This bracket hangs one steered wheel of a field robot on its frame. From the steering axis at the underside of a 12 mm aluminium floor plate, with X away from the frame, the frame's face lies at X −50 with M8 threads at Y ±80, Z 24 and 174; the floor fills Y ±100 from X −45 forward, a front plate's side returns lie against Y ±100 from X 0 forward at Z 12 to 58, there are two M25 conduit entries at Y ±68, Z 60, and a cover flush with Y ±105 is held by M4 screws at Y ±55, Z 149. The wheel pushes up with 2,500 N on the axis and, as it steers, in any level direction with 770 N at the ground, Z −556, in mud and rain, and 160 are needed a year.

A flat plate would bend where the floor meets it, because 770 N at the ground is a long lever. I fold one sheet into a channel instead: a back 210 mm wide and 194 mm high, with a cheek on each side. The cheeks reach X 52 at the foot, so they overlap floor and front plate for welding, and slope back to X −15 at the top, where little load is left.

At the steering axis they are still 150 mm high. With the thrust along X, 770 N × 631 mm / 37,500 mm³ gives 13 MPa. With the wheel turned sideways, the thrust twists the bracket: 770 N × 556 mm / 205 mm puts 2,090 N up one cheek and down the other, and half the upward push adds 1,250 N. Over the 50 mm to the frame, 3,340 N × 50 mm / 18,750 mm³ gives 9 MPa in that cheek. The ends of the welds will see more and have to be tested.

The sheet is 5 mm 5052-H32, which folds at a 7 mm inside radius and welds to the floor. All holes are laser cut in the flat, and the welded bracket is powder coated.

The model, in build123d:

```python
"""Steering back. Z = 0 is the ground under the steering axis, so the brief's datum lies at Z = 556."""

from functools import cache
from build123d import *

TRACK = 1200
ARCH_Y = 610
TIERS = (580, 730)
CONDUIT_OUT = 58
CONDUIT_Z = 616
BACK_X = -50
STEER_Y = 105
DECK = 556
BRACKET = 5
BRACKET_R = 7
BRACKET_TOP = 750
GUSSET_TOP, GUSSET_FOOT = -15, 52
COVER_SCREWS = ((-55, 705), (55, 705))
CONDUIT_Y = ARCH_Y + CONDUIT_OUT - TRACK / 2
BLOCK_Z = sum(TIERS) / 2
BLOCK_SCREWS = [(y, z - BLOCK_Z) for y in (-80, 80) for z in TIERS]
CLEAR = {3: 3.4, 4: 4.5, 5: 5.5, 6: 6.6, 8: 9, 10: 11}
DOWN = (Align.CENTER, Align.CENTER, Align.MAX)


def across(y, z, x):
    """A place on a plane square to X, with Z along X."""
    return Plane.YZ.location * Pos(y, z, x)


def holes(places, d, depth):
    with Locations(*places):
        Cylinder(d / 2, depth, align=DOWN, mode=Mode.SUBTRACT)


def plate(points, thick, on=Location(), round_off=0, mode=Mode.ADD):
    """An outline extruded along Z of its place."""
    with BuildSketch(Plane(on)) as outline:
        area = sum(a[0] * b[1] - a[1] * b[0] for a, b in zip(points, [*points[1:], points[0]]))
        Polygon(*(points if area > 0 else points[::-1]), align=None)
        if round_off:
            fillet(outline.vertices(), round_off)
    extrude(outline.sketch, thick, mode=mode)


def pad(width, height, thick, on=Location(), r=0, mode=Mode.ADD):
    """A rectangle about its place, extruded along Z."""
    with BuildSketch(Plane(on)) as outline:
        RectangleRounded(width, height, r) if r else Rectangle(width, height)
    extrude(outline.sketch, thick, mode=mode)


def fold(root, width, thick, r, angle):
    """A bend from root (X along the bend, Y out of the edge, the sheet above Z = 0). Gives the place of the next flat."""
    pivot = thick + r if angle > 0 else -r
    with BuildSketch(Plane(root * Rot(90, 0, 0))) as edge:
        Rectangle(width, thick, align=(Align.CENTER, Align.MIN))
    revolve(edge.sketch, Axis((root * Pos(0, 0, pivot)).position, Plane(root).x_dir * (1 if angle > 0 else -1)), abs(angle))
    return root * Pos(0, 0, pivot) * Rot(angle, 0, 0) * Pos(0, 0, -pivot)


@cache
def make_steering_back():
    turn, height = BRACKET + BRACKET_R, BRACKET_TOP - DECK
    with BuildPart() as part:
        middle = across(0, DECK + height / 2, BACK_X)
        pad(2 * (STEER_Y - turn), height, BRACKET, middle)
        for side in (-1, 1):
            root = fold(middle * Rot(0, 0, 90 * side) * Pos(0, STEER_Y - turn), height, BRACKET, BRACKET_R, 90)
            top, foot = side * height / 2, -side * height / 2
            plate([(foot, 0), (top, 0), (top, GUSSET_TOP - BACK_X - turn), (foot, GUSSET_FOOT - BACK_X - turn)], BRACKET, root)
        inside = BACK_X + BRACKET
        holes([across(y, BLOCK_Z + z, inside) for y, z in BLOCK_SCREWS], CLEAR[8], BRACKET)
        holes([across(side * CONDUIT_Y, CONDUIT_Z, inside) for side in (-1, 1)], 25.3, BRACKET)
        holes([across(y, z, inside) for y, z in COVER_SCREWS], CLEAR[4], BRACKET)
    return part.part


result = make_steering_back()
```
